This piece joins the turning axle of a powered knee to the shank link below it, on the side next to the performer's leg. Take the knee's axis as the datum, with x down the shank. The axle ends in a 40 mm flange with an 11.95 mm pilot, 3 mm high, and four M5 threads on a 30 mm circle, at 45 degrees to x. The link lies on the same face: a 30 mm square slotted aluminium profile that starts at x = 50, takes M6 slot nuts and may be drilled. An actuator beside the link pulls with up to 875 N, 92 mm from this piece's middle; that loads it along x and bends it out of its plane by 80 Nm. There is 15 mm of depth before the leg, and nothing may catch on the suit. Four a year.

Bending sets the thickness. Between flange and link, at x = 50, the plate is 47 mm wide. At 10 mm thick, 80 Nm gives about 100 MPa, which suits 6061-T6; at 6 mm it would be 285 MPa, past its yield.

The outline is two rounds joined by straight lines: 29 mm radius round the axle's flange, and 19 mm at the far end, a little wider than the link. It is laser-cut, and the holes that need a fit are machined.

A 12 mm hole centres the axle. Its four M5 screws, and two M6 screws into the link at x = 60 and 90, are countersunk on the performer's side, so the face stays flush.

Slot nuts hold only by friction along the slot, and the actuator's pull runs that way. An 8 mm reamed hole at x = 75 takes a dowel into the link, so it can't creep.

CAD program (CadQuery, mm):

```python
"""Knee plate."""

from math import acos, cos, sin
import cadquery as cq

CLEAR = {3: 3.4, 4: 4.5, 5: 5.5, 6: 6.6, 8: 9, 10: 11, 12: 13}
SINK = 2.24  # head of an ISO 10642 screw, in diameters
THICK = 10
CIRCLE = 30
PILOT = 12
SCREW = 5
BOLTS = 4
LONG_DOWEL = (8, 30)
KNEE_NUT_AT = 75
NUT_PITCH = 30


def nut_pair(at):
    return [(at - NUT_PITCH / 2, 0), (at + NUT_PITCH / 2, 0)]


thickness = THICK
radius = 29
tip = 19
bolts = nut_pair(KNEE_NUT_AT)
d = 6

tip_at = bolts[-1][0] - 3
angle = acos((radius - tip) / tip_at)  # where the straight sides touch both arcs
c, s = cos(angle), sin(angle)

body = (
    cq.Workplane("XY")
    .moveTo(radius * c, radius * s)
    .threePointArc((-radius, 0), (radius * c, -radius * s))
    .lineTo(tip_at + tip * c, -tip * s)
    .threePointArc((tip_at + tip, 0), (tip_at + tip * c, tip * s))
    .close()
    .extrude(thickness)
)

body = body.faces(">Z").workplane(origin=(0, 0, 0)).hole(PILOT)
body = body.faces(">Z").workplane(origin=(KNEE_NUT_AT, 0, 0)).hole(LONG_DOWEL[0])

# countersinks in the underside
underside = cq.Workplane(cq.Plane(origin=(0, 0, 0), xDir=(1, 0, 0), normal=(0, 0, -1)))
result = (
    body.copyWorkplane(underside)
    .polarArray(CIRCLE / 2, 45, 360, BOLTS)
    .cskHole(CLEAR[SCREW], SINK * SCREW, 90)
    .copyWorkplane(underside)
    .pushPoints(bolts)
    .cskHole(CLEAR[d], SINK * d, 90)
)
```
